Please draw the jaw arm that stands still on a sheet-metal gripper. Datum: the lower of two reamed 6 mm holes in the head, with M5 thread beyond; the upper one is 20 mm above. The arm's middle plane must lie 8 mm behind the head's rear face.

At the top it carries a tip holder: a fork 12 mm wide and 14 mm long, with a 3 mm slit set 0.5 mm toward the head, which straddles the arm and seats at 71.5 mm. Its M5 screw crosses at 64.5 mm. The tip pushes sideways at 80.5 mm with 500 N, and 1000 N at worst.

A moving arm's hub, 12.5 mm in radius, turns in the same plane, 20 mm to the side of the lower hole. Weight counts, as it rides on a boom. It works in oil and dust; 600 a year.

The arm is a cantilever loaded in its own plane, so I make it deep in that direction: 16.5 mm wide and 10 mm thick, milled from 42CrMo4 flat bar on both faces and blackened.

Two 10 mm holes save weight. At the lower one, 34.5 mm up, 1000 N × 46 mm gives 46 N m and about 130 MPa, which the alloy steel carries easily.

Below 26 mm a pad adds 3 mm of thickness and fills the gap to the head. Two 6 mm shoulder screws locate the arm; their heads sink 4.5 mm and lie flush. With 20 mm between them, the upper one takes 1000 × 80.5 / 20 = 4.0 kN.

The hub of the other arm comes within 7.5 mm of the lower hole's centre line, and half the full width is 8.25 mm. The tail therefore tapers to 12 mm, which leaves 0.9 mm.

At the top, a pocket in each face leaves a 3 mm web for the holder's fork, with side walls that keep the fork from turning.

The model, in CadQuery:

```python
"""Fixed arm. Its origin is at the lower screw."""

import cadquery as cq

RUN = 0.04  # play of running fits
GRID = 20
PATTERN_D = 6
ARM_W, ARM_T, ARM_GAP, ARM_TOP, ARM_CHAMFER = 16.5, 10, 3, 71.5, 1.5
LIGHT_D, LIGHT_Y = 10, (34.5, 48.5)
TAIL_Y, TAIL_W, TAIL_R = -6.5, 12, 3.5
PAD_TOP = 26  # the fixed arm stands on a pad
SHOULDER_HEAD_H = 4.5
SHOULDER_BORE = 10.4
TAB_W, TAB_L, TAB_R, TAB_SPAN, TAB_HOLE_Y = 12, 14, 3, 12, 64.5
HEAD_TAB = 4
THREAD_TAB = 5
WEB_HOLE = 5.2
WEB_T, WEB_Z = TAB_SPAN - HEAD_TAB - THREAD_TAB, (THREAD_TAB - HEAD_TAB) / 2


def arm_top():
    w = ARM_W / 2
    return [(w, ARM_TOP - ARM_CHAMFER), (w - ARM_CHAMFER, ARM_TOP), (-w + ARM_CHAMFER, ARM_TOP), (-w, ARM_TOP - ARM_CHAMFER)]


def tab_pocket(side):
    """The pocket on one side of the web, open at the top of the arm."""
    low, high = ARM_TOP - TAB_L - 0.2, ARM_TOP + TAB_R
    return (
        cq.Workplane("XY", origin=(0, (low + high) / 2, WEB_Z + side * (WEB_T - RUN) / 2))
        .rect(TAB_W + 2 * RUN, high - low)
        .extrude(side * ARM_T / 2)
        .edges("|Z").edges("<Y")
        .fillet(TAB_R)
    )


arm = (
    cq.Workplane("XY", origin=(0, 0, -ARM_T / 2))
    .polyline([(-TAIL_W / 2, TAIL_Y), (TAIL_W / 2, TAIL_Y), (ARM_W / 2, GRID), *arm_top(), (-ARM_W / 2, GRID)])
    .close()
    .extrude(ARM_T + ARM_GAP)
    .edges("|Z").edges("<Y")
    .fillet(TAIL_R)
)
arm = arm.cut(
    cq.Workplane("XY", origin=(0, PAD_TOP, ARM_T / 2))
    .box(2 * ARM_W, ARM_TOP, ARM_GAP, centered=(True, False, False))
)

# Lightening holes, and the two pockets and the hole that take the holder.
for side in (-1, 1):
    arm = arm.cut(tab_pocket(side))
arm = (
    arm.copyWorkplane(cq.Workplane("XY", origin=(0, 0, ARM_T / 2)))
    .pushPoints([(0, y) for y in LIGHT_Y])
    .hole(LIGHT_D)
    .copyWorkplane(cq.Workplane("XY", origin=(0, 0, ARM_T / 2)))
    .pushPoints([(0, TAB_HOLE_Y)])
    .hole(WEB_HOLE)
)

# Shoulder screws, from the back
result = (
    arm.copyWorkplane(cq.Workplane("YX", origin=(0, 0, -ARM_T / 2)))
    .pushPoints([(y, 0) for y in (0, GRID)])
    .cboreHole(PATTERN_D, SHOULDER_BORE, SHOULDER_HEAD_H)
)
```
